- Cover and guide beside a sliding hook on a drone's leg. It keeps hook and spring in place and centres the parcel as it is pushed up.
- Datum: the aircraft's middle plane (x) and ground level.
- Two posts on the leg, 6 mm tall with M3 screws, stand at (157, 37) and (182, 26).
- The 5 mm thick hook slides along x between leg and part. Its toe is at x = 130 when shut and 147.6 when open.
- A 5.5 mm spring lies at height 26, outward of x = 146.
- The parcel's side belongs at x = 143 and must end within 3 mm of it. It arrives from below, up to 8 mm off. The leg's edge is at x = 151.
- An open toe must not touch the parcel.
- Sideways load: 20 N.
- 40 a year, for right and left legs alike.

The guiding edge has to stand between the parcel and the open toe. I put it upright at x = 145: 2 mm off the parcel, and 2.6 mm in front of the toe at 147.6. Below height 37 it slopes back to x = 152 at height 20, so a parcel that arrives 8 mm off is led in and not caught.

From there the plate runs outward over hook and spring to both posts. At height 26 its edge is at x = 149.5, so while the hook is shut the spring's first 3.5 mm lie bare; the rest is behind the plate. The posts are 6 mm tall and the hook 5 mm thick, so it slides freely.

Phenolic laminate 2 mm thick is enough, since the parcel pushes in the plate's own plane. It can push as high as 55, which is 18 mm above the front screw, and the screws are 27.3 mm apart. The rear one then takes 20 x 18 / 27.3 = 13 N and the front one at most 20 + 13 = 33 N: 33 / (2 x 3) = 5.5 MPa. All corners have a 3 mm radius, to spare the cardboard. The face is flat and the two holes plain, so the same piece, turned over, fits the other side.

The model, in CadQuery:

```python
"""Hook guide. Covers hook and spring; its edge leads the parcel in and keeps it central.
Drawn lying flat: x is from the aircraft's middle plane, y is the height above the ground."""

import cadquery as cq

M3_CLEAR = 3.2
PLATE_T = 2
LEG_IN = 151
FRONT_POST = (157, 37)
REAR_POST = (182, 26)
GUIDE_X, GUIDE_TOP, GUIDE_W, GUIDE_RIM = 145, 58, 7, 6  # its edge centres the parcel, 2 clear of each side

(x0, z0), (x1, z1) = FRONT_POST, REAR_POST
outline = [
    (GUIDE_X, GUIDE_TOP),
    (GUIDE_X, z0),
    (LEG_IN + 1, z1 - GUIDE_RIM),
    (x1 + GUIDE_RIM, z1 - GUIDE_RIM),
    (x1 + GUIDE_RIM, z1 + GUIDE_RIM),
    (x0 + GUIDE_RIM / 2, z0 + GUIDE_RIM),
    (GUIDE_X + GUIDE_W, GUIDE_TOP),
]
guide = (
    cq.Workplane("XY")
    .polyline(outline)
    .close()
    .extrude(PLATE_T)
    .edges("|Z")
    .fillet(3)
    .faces(">Z")
    .workplane(origin=(0, 0, PLATE_T))
    .pushPoints([FRONT_POST, REAR_POST])
    .hole(M3_CLEAR)
)

result = guide
```
